A power strip hangs upright on the side of a server rack by two of these, so we need 40,000 a year. Each sits on a flat steel pad on the strip's back, which is the datum, and is held by a countersunk M4x10 screw to DIN 965 with a 7.5 mm head. The thread starts 0.3 mm below the pad.

It goes through a 16 mm round hole in the rack's sheet, then drops into a 10 mm slot below. The sheet is up to 2 mm thick. No tool may be needed, and nothing may snag on the way in. One peg may have to carry the whole 100 N of strip and cords, across its axis. The rack stands in a dry room.

A shouldered button does this: a 9.5 mm neck in the 10 mm slot and a 14.5 mm head that passes the 16 mm hole. The head overlaps the slot by about 2 mm a side. The neck is 3 mm long, which leaves 1 mm of play on the thickest sheet.

At 40,000 a year I cold-head it from C10C steel, pierce it, tumble it and powder coat it. The shape has no undercut that the header cannot form, and the edges are rounded by 0.4 mm so that they slide in.

The head is 2.5 mm high, and the screw's 90° countersink goes 2.05 mm deep, so the neck keeps its full wall round the 4.3 mm hole. The M4x10 screw then reaches 4.5 mm past the pad, with about 4 mm in the thread. With 100 N right under the head, the neck's rounded foot sees 300 N·mm, or about 5 MPa.

The part in FreeCAD (millimetres):

```python
"""Peg."""

import FreeCAD as App
import Part
from FreeCAD import Vector

M4_HOLE = 4.3
PEG_HEAD_D, PEG_HEAD_H, PEG_EDGE_R = 14.5, 2.5, 0.4
PEG_NECK_D, PEG_NECK_H = 9.5, 3
PEG_SINK_D = 8.4

height = PEG_NECK_H + PEG_HEAD_H
sink_h = PEG_SINK_D / 2  # 90 degree countersink

neck = Part.makeCylinder(PEG_NECK_D / 2, PEG_NECK_H)
head = Part.makeCylinder(PEG_HEAD_D / 2, PEG_HEAD_H, Vector(0, 0, PEG_NECK_H))
peg = neck.fuse(head).removeSplitter().Solids[0]

rims = [e for e in peg.Edges if isinstance(e.Curve, Part.Circle)]
peg = peg.makeFillet(PEG_EDGE_R, rims)

hole = Part.makeCylinder(M4_HOLE / 2, height)
sink = Part.makeCone(0, PEG_SINK_D / 2, sink_h, Vector(0, 0, height - sink_h))

result = peg.cut(hole).cut(sink)
Part.show(result)
```
